A small DC motor stands upright on the deck of a toy's gearbox, shaft down, and something must hold it there. Datum: the motor's axis and the deck's top; x rearward, y to the right.
- Motor: 20.1 mm across, with flats 15.1 apart facing front and rear, 25 tall. Its top 5 mm is an end cap, only 19.1 across and 14.1 over the flats. On top is a 6.1 mm boss, 1.5 high, and solder tags at y ±6.6 that must stay free.
- The deck locates the motor's lower boss, but does not stop it turning. Stall torque is about 3.5 mN·m; the motor weighs 17 g.
- Screw holes in the deck: x 0, y ±13.1, for 2.2 mm thread-forming screws.
- Two caps, 2.6 across and 0.8 high, stand on the deck at (8.9, −4.6) and (10.8, 5.2).
- Above 4.6 mm the motor and its holder pass an opening from x −10.5 to 11.5, 14 to each side, shared with wires. Its side edges lie higher, from about 8 mm up.
- A circuit board's edge crosses 27 above the deck.
- 200,000 a year.

The tags and the narrow opening leave the two flats as the place to pass the motor, so I make a stirrup: two legs up the flats and a bridge over the end. The bridge is 11 mm wide and clears the tags by 0.9. It is 1.5 thick and ends at 26.5, just under the board.

The legs close to 15.2 mm at the top. The flats of 15.1 end 5 mm lower, at the end cap, where the legs stand 15.3 apart; so the motor can turn about 1° each way before they stop it. Stall torque puts only about 0.3 N on each of them. A 6.2 mm hole in the bridge centres the upper boss, and the inside height of 25.05 leaves almost no end play.

At the foot a ring joins the legs to two screw ears, 5 mm across. The ring starts 1 mm above the deck, so it passes over the pin cap beneath it; only the ears touch down. It ends at 4 mm, below the opening. The screw heads on the ears rise to 5.8 and reach 15.2 to each side, but the opening's side edges start about 2 mm higher.

With such small loads ABS is enough, injection moulded, with the legs' inside tapered so that it lifts off one core.

The model, in CadQuery:

```python
"""Motor strap. A stirrup over the motor's end, which takes its rear boss and keys its flats. Its ring clears the caps of the gear pins."""

import math
import cadquery as cq

WALL, RIB = 1.5, 1.2
DRAFT = 0.75
SEAM = 0.1  # added to the motor's flats and boss, and half of it to its length
PLAY = 0.2  # twice this is left round the motor's curved sides
LEAD = 0.3  # the chamfer on bores
FAR = 80  # how far a cutting sketch reaches past the work
CLEAR_D = 2.4
MOTOR_X = -16.5
STRAP_SCREWS = ((MOTOR_X, 13.1), (MOTOR_X, -13.1))
STRAP_W = 11
STRAP_RING = 2.8
STRAP_RING_Z = (1, 4)
STRAP_EAR_D = 5
MOTOR_D = 20.1
MOTOR_FLATS = 15.1
MOTOR_L = 25
MOTOR_BOSS_D = 6.1
SLOPE = math.tan(math.radians(DRAFT))


def wedge(plane, width, height, length, draft=SLOPE):
    """A rib or core blade that widens by its draft."""
    return (
        cq.Workplane(plane)
        .rect(width, height)
        .workplane(offset=length)
        .rect(width + 2 * draft * length, height + 2 * draft * length)
        .loft(ruled=True)
    )


def bore(body, plane, d, points):
    """Plain holes with a chamfered mouth."""
    return body.copyWorkplane(cq.Workplane(plane)).pushPoints(points).cskHole(d, d + 2 * LEAD, 90)


def hanging(x, y, z):
    """A work plane that looks down."""
    return cq.Plane(origin=(x, y, z), xDir=(1, 0, 0), normal=(0, 0, -1))


foot, top = STRAP_RING_Z
under = MOTOR_L + SEAM / 2
inside = MOTOR_FLATS + SEAM + 2 * SLOPE * under
ears = [(0, y) for _, y in STRAP_SCREWS]

ring = (
    cq.Workplane("XY", origin=(0, 0, foot))
    .circle(MOTOR_D / 2 + STRAP_RING)
    .extrude(top - foot)
    .intersect(cq.Workplane("XY").box(inside + 2 * RIB, FAR, FAR))
)
stirrup = wedge(
    hanging(0, 0, under + WALL),
    inside + 2 * RIB - 2 * SLOPE * (under + WALL - foot),
    STRAP_W,
    under + WALL - foot,
)
bosses = cq.Workplane("XY").pushPoints(ears).circle(STRAP_EAR_D / 2).extrude(top, taper=DRAFT)
motor = wedge(cq.Plane.XY(), inside, FAR, under, draft=-SLOPE).intersect(
    cq.Workplane("XY").circle(MOTOR_D / 2 + 2 * PLAY).extrude(under)
)

strap = ring.union(stirrup).union(bosses).cut(motor)
strap = bore(strap, hanging(0, 0, 0), CLEAR_D, ears)
strap = bore(strap, hanging(0, 0, under), MOTOR_BOSS_D + SEAM, [(0, 0)])

result = strap
```
